Needed 10,000 times a year, this is one tier of an indoor wall shelf: it carries 150 N spread out and a brief 250 N on a front corner, through dry winters and humid summers, and should offer 800 x 200 mm of clear surface, fit a space 1100 mm wide and 300 mm deep, and weigh under 3.3 kg. Measured from the wall and from mid-length, two posts 30 mm wide and 20 mm deep stand against the wall at 290 mm to each side, and from each a 30 mm wide steel arm runs forward under the board to 237 mm, with a 2 mm weld bead on top where it meets the post. M6 bolts rise 15 mm above each arm at 47.5 and 207.5 mm from the wall, into screw-in inserts 15 mm long with a 12 x 1 mm flange, which want an 8.5 mm pilot bore.

Pine, edge-glued from three strips with the grain lengthwise, gives a 914 x 254 mm board of about 2.5 kg; MDF of that size would weigh 3.8 kg. The corner load bends it with 41 N m over a post, under 3 MPa even at the notch.

The inserts set the thickness. Each goes in a 17 mm blind bore, and 22 mm leaves 5 mm of wood above. A 12.5 mm counterbore, 1.5 mm deep, sinks the flange 0.5 mm, so the bolt pulls wood against the arm.

Notches of 31.5 x 20.75 mm clear the posts by 0.75 mm. A 3 mm chamfer beneath them clears the weld bead, which would otherwise hold the board up.

A router cuts the bores, outline and notches from below in one set-up, leaving 3.5 mm radii in the notch corners. It then rounds the long top edges to 5 mm and eases the ends to 2 mm. Stain and lacquer cover all faces, so that both sides take up moisture alike and the board cups less.

The part in CadQuery (millimetres):

```python
"""Board. Grain along y. Origin: middle of the lower rear edge."""

import cadquery as cq

LENGTH = 914
DEPTH = 254
FRAME_CENTRES = 580  # between the usual stud spacings, so every wall screw comes with an anchor
TUBE_W = 30
TUBE_H = 20
ARM_LENGTH = 215
BOLT_PITCH = 160
BOARD_T = 22
LONG_EDGE_R, END_EDGE_R, CORNER_R = 5, 2, 1.5
UNDER_CHAMFER = 1
WELD_RELIEF = 3  # chamfer under each notch, room for the bead on top of the arm
NOTCH_GAP = 0.75  # all round the upright
NOTCH_R = 3.5  # left by the router cutter
PILOT_D, PILOT_DEPTH, COUNTERBORE_D = 8.5, 17, 12.5  # seat of an insert
INSERT_SINK = 0.5  # above the underside, so that a bolt draws the wood onto the arm
INSERT_FLANGE_T = 1
COUNTERBORE_DEPTH = INSERT_SINK + INSERT_FLANGE_T
NOTCH_W, NOTCH_DEPTH = TUBE_W + 2 * NOTCH_GAP, TUBE_H + NOTCH_GAP
FRAME_Y = (-FRAME_CENTRES / 2, FRAME_CENTRES / 2)
ARM_HOLES = (BOLT_PITCH / 2, -BOLT_PITCH / 2)  # from the arm's middle
ARM_X = -TUBE_H - ARM_LENGTH / 2
BOLT_XY = [(ARM_X + x, y) for y in FRAME_Y for x in ARM_HOLES]
NOTCH_XY = [(0, y) for y in FRAME_Y]

# Three pine strips glued edge to edge before routing, drawn as one solid
blank = cq.Workplane("XY", origin=(-DEPTH / 2, 0, 0)).box(
    DEPTH, LENGTH, BOARD_T, centered=(True, True, False)
)
notches = (
    cq.Workplane("XY")
    .pushPoints(NOTCH_XY)
    .box(2 * NOTCH_DEPTH, NOTCH_W, BOARD_T, centered=(True, True, False))
    .edges("|Z")
    .fillet(NOTCH_R)
)
board = blank.edges("|Z").fillet(CORNER_R).cut(notches)
board = board.edges("<Z").chamfer(UNDER_CHAMFER)

# The long top edges are rounded, the ends only eased
across = blank.edges("|Y and >Z").fillet(LONG_EDGE_R)
along = blank.edges("|X and >Z").fillet(END_EDGE_R)
board = board.intersect(across).intersect(along)

# Room for the weld beads
relief_r = NOTCH_R + WELD_RELIEF
reliefs = (
    cq.Workplane("XY")
    .pushPoints(NOTCH_XY)
    .rect(
        2 * (NOTCH_DEPTH + WELD_RELIEF - relief_r),
        NOTCH_W + 2 * (WELD_RELIEF - relief_r),
    )
    .offset2D(relief_r)
    .extrude(WELD_RELIEF, taper=45)
)
board = board.cut(reliefs)

# Blind bores for the inserts, counterbored so that their flanges stay clear of the arms
for diameter, depth in ((PILOT_D, PILOT_DEPTH), (COUNTERBORE_D, COUNTERBORE_DEPTH)):
    bores = cq.Workplane("XY").pushPoints(BOLT_XY).circle(diameter / 2).extrude(depth)
    board = board.cut(bores)

result = board
```
